Behind the fins of a chiller's condenser, this part must make the fan draw all its air through them, and it carries the fan and two refrigerant fittings. Taking the condenser's middle and the rear plane of its end plates as datum, the end plates are 138.8 mm apart inside and have rear flanges out to 87 mm, with screw holes 80 mm to either side and 55 mm above and below; the fins are 180 mm high and end 20.5 mm in front of the plane, and a filter in front of them reaches to a front plate 94 mm before it. The fan is 120 mm square with a bore of 115.6 mm and holes on a 105 mm square, the fittings hang in clips with M5 holes 69 mm to the right (seen from the front), level with the middle and 78 mm above it, and together they weigh 0.56 kg; 2,500 are needed a year.

The end plates already close the sides of the air path, so this part only has to close top, bottom and rear. A single sheet folded twice into a U does that. I cut it by laser from 1.5 mm galvanised steel.

Its top and bottom are 180 mm apart and lie along the fins. They run forward to 0.5 mm from the front plate, so hardly any air slips past the fins or the filter. The U is 138.2 mm wide and slides between the end plates with 0.3 mm on either side.

The rear wall widens to 174 mm to lie on the end plates' flanges, where four screws hold it. These ears are 172 mm high and stop short of the bends. The round opening has the fan's own bore of 115.6 mm, so no edge stands in the stream.

Holes for clinched studs, four for the fan and two for the clips, let the nuts go on from behind when the condenser is in place. The load is only 0.56 x 9.81 = 5.5 N.

CAD program (CadQuery, mm):

```python
"""Shroud. The origin lies 135 mm below the condenser's middle and 120 mm in front of the end plates' rear plane; X runs to the right, Y to the rear, Z up."""

import cadquery as cq

SKIN = 1
T = 1.5
BEND_R = 1.5
GRILLE_T = 23.5
FRAME_Y = GRILLE_T + SKIN
CLEAR = 4
FINS = 78
FIN_T = 0.2
FIN_PITCH = 1.8
FIN_HIGH = 180
FIN_X = ((FINS - 1) * FIN_PITCH + FIN_T) / 2
COND_Z = 135
SHROUD_X, SHROUD_Y = 87, 120
FAN_PITCH = 105
FAN_BORE = 115.6
CLAMP_X = -15
DRIER_X = 84
THROTTLE_Z = 194

PIPE_STUDS = [(DRIER_X + CLAMP_X, z - COND_Z) for z in (COND_Z, THROTTLE_Z + 19)]

top, bottom, back, front = COND_Z + FIN_HIGH / 2 + T, COND_Z - FIN_HIGH / 2 - T, SHROUD_Y + T, FRAME_Y + T + 0.5


def block(depth, height, radius):
    """Block across the fins, from the front edge back, with its two rear edges rounded."""
    return (
        cq.Workplane("XY", origin=(0, front, COND_Z))
        .box(2 * (FIN_X - 0.3), depth, height, centered=(True, False, True))
        .edges(">Y and |X")
        .fillet(radius)
    )


# Bent sheet, open at the front and the sides
sheet = block(back - front, top - bottom, BEND_R + T).cut(
    block(back - front - T, top - bottom - 2 * T, BEND_R)
)

# Back plate and its holes, drawn on the rear face
rear = cq.Workplane("XZ", origin=(0, back, COND_Z))
plate = rear.rect(2 * SHROUD_X, FIN_HIGH - 8).extrude(T).edges("|Y").fillet(3)

result = (
    sheet.union(plate)
    .cut(rear.circle(FAN_BORE / 2).extrude(2 * T, both=True))
    .cut(rear.rarray(160, 110, 2, 2).circle(CLEAR / 2).extrude(2 * T, both=True))
    .cut(rear.rarray(FAN_PITCH, FAN_PITCH, 2, 2).circle(4 / 2).extrude(2 * T, both=True))
    .cut(rear.pushPoints(PIPE_STUDS).circle(5 / 2).extrude(2 * T, both=True))
)
```
